Under a harvester head a saw bar swings inside a box with a roof and two skirts, open toward the stem. We need the part that ties the skirts' lower edges together and stiffens them against stumps and stones.

Positions are in mm, x back from the stem's bed and y across.

- The skirts are 8 mm steel. Their outer faces run through (335, -337), (405, -337), (522, -236), (522, 236), (345, 424), and through (341, 428), (58, 607), (-166, 607), (-240, 492).
- Sawdust and snow must fall out freely.
- The saw's swinging parts come out downward for service. They reach 74 mm all round from their axis at (-80, 420), and up to 152 mm toward the middle of the box.
- The stem's side stays open.
- One per head, 60 a year.

A closed floor would fill with sawdust and shut the saw in, so this is only a rim that follows both skirts. It is one piece of 8 mm S355, the same thickness as the skirts, laser-cut to a long hook shape. Cutting it whole avoids joints at the corners, where a knock would open them.

The rim is 55 to 60 mm wide. It stands 8 mm outside the skirts, which leaves a ledge for a fillet weld, and the rest reaches inward as a stiffening flange. Its inner edge stays about 125 mm from the saw's axis at the nearest point, so the swinging parts pass. The corners are rounded by 10 to 40 mm.

CAD program (CadQuery, mm):

```python
"""Saw floor."""

import cadquery as cq

FLOOR_T = 8

# corners (x, y, radius)
corners = [
    (320, -345, 10), (410, -345, 40), (530, -240, 20), (530, 240, 20), (351, 431, 20), (60, 615, 30), (-170, 615, 30), (-255, 485, 10),
    (-200, 465, 10), (-140, 555, 30), (45, 555, 30), (318, 385, 30), (470, 218, 30), (470, -212, 30), (385, -290, 30), (320, -290, 10),
]

part = cq.Workplane("XY").polyline([(x, y) for x, y, _ in corners]).close().extrude(FLOOR_T)
for x, y, radius in corners:
    part = part.edges(cq.selectors.NearestToPointSelector((x, y, FLOOR_T / 2))).fillet(radius)

result = part
```
